For the loudness control of a talking toy we need the piece that the child turns. Datum: z 0 on the control's shaft where the knob begins, +z outward; mm.

- Shaft: 6 across with a flat 1.5 from its axis, from z 0 to 6. It turns 280°.
- Housing wall: curved, with a round hole 11.6 across on the shaft's axis. Beside the hole its inner face comes as near as z 2.7, and its outer face lies at z 7.7 at most.
- Circuit board: its surface is 6.5 from the axis on one side, up to z 2.5.

The knob goes on before the board enters the housing from inside. It should stand out at least 4 from the wall. A child must not be able to pull it out of the toy. Indoor use, 30,000 a year, one per toy.

Pulling is the hard case, since a press fit alone would let go. The knob goes in from inside, so I give it a flange that cannot pass the hole: 12.6 mm across against 11.6. It still clears the board by 0.2 mm. At 1.8 mm thick it stays behind the wall, whose nearest point is at z 2.7. Draft narrows its front face, which meets the wall, to 12.4 mm. The overlap there is only 0.4 mm a side, so a pull test must confirm it.

The body is 11 mm across, 0.3 mm clear of the hole all round, and 12 mm long. It stands out by at least 12 - 7.7 = 4.3 mm.

A D-shaped bore 6 mm deep grips the shaft with 0.08 mm of interference, and its flat carries the torque. Beyond it a narrower core hollows the knob to within 2 mm of its end, against sink marks.

It is moulded in ABS. Twelve flutes start at z 7 and run out at the end, so they draw with the mould.

CAD program (OpenSCAD, mm):

```openscad
// Volume knob.

$fn = 96;

WALL = 2.0;
DRAFT = 1.0;
PRESS = 0.08;
VOLUME_KNOB_D = 11.0;
VOLUME_KNOB_L = 12.0;
VOLUME_FLANGE = 0.8;
VOLUME_SHAFT_D = 6.0;
VOLUME_SHAFT_FLAT = 1.5;
VOLUME_SHAFT_L = 6.0;

FLANGE_L = 1.8;
TOP_FILLET = 0.8;
eps = 0.01;

// What a drafted face gains over that height.
function lean(height, angle = DRAFT) = abs(height) * tan(angle);

// Points of an arc about c, from the angle a0 to a1.
function arc(c, radius, a0, a1, steps = 24) =
    [for (i = [0:steps])
        let (a = a0 + (a1 - a0) * i / steps)
        c + radius * [cos(a), sin(a)]];

module d_section(d, flat) {
    difference() {
        circle(d / 2);
        translate([-(d + 1) / 2, flat]) square([d + 1, d]);
    }
}

r = VOLUME_KNOB_D / 2;
r_top = r - lean(VOLUME_KNOB_L);
side = atan((r - r_top) / (VOLUME_KNOB_L - FLANGE_L));  // lean of the grip's side
fillet_centre = [
    r_top - TOP_FILLET * (1 - sin(side)) / cos(side),
    VOLUME_KNOB_L - TOP_FILLET
];

module body() {
    // The flange lies behind the wall of the housing, so that no child can pull the knob off
    rotate_extrude()
        polygon(concat(
            [
                [0, 0],
                [r + VOLUME_FLANGE, 0],
                [r + VOLUME_FLANGE - 0.1, FLANGE_L],
                [r, FLANGE_L]
            ],
            arc(fillet_centre, TOP_FILLET, side, 90),
            [[0, VOLUME_KNOB_L]]
        ));
}

module shaft_bore() {
    translate([0, 0, -eps])
        linear_extrude(VOLUME_SHAFT_L + eps)
            d_section(VOLUME_SHAFT_D - PRESS, VOLUME_SHAFT_FLAT);
}

// Cored hole above the shaft, wider toward the shaft
module core() {
    depth = VOLUME_KNOB_L - WALL - VOLUME_SHAFT_L;
    translate([0, -0.7, VOLUME_SHAFT_L - eps])
        cylinder(h = depth + eps, r1 = 3.8 / 2 + lean(depth + eps), r2 = 3.8 / 2);
}

module grip_flutes() {
    for (i = [0:11])
        rotate([0, 0, i * 30])
            translate([r + 0.1, 0, VOLUME_KNOB_L - 5])
                cylinder(h = 6, r1 = 0.6, r2 = 0.8);
}

difference() {
    body();
    shaft_bore();
    core();
    grip_flutes();
}
```
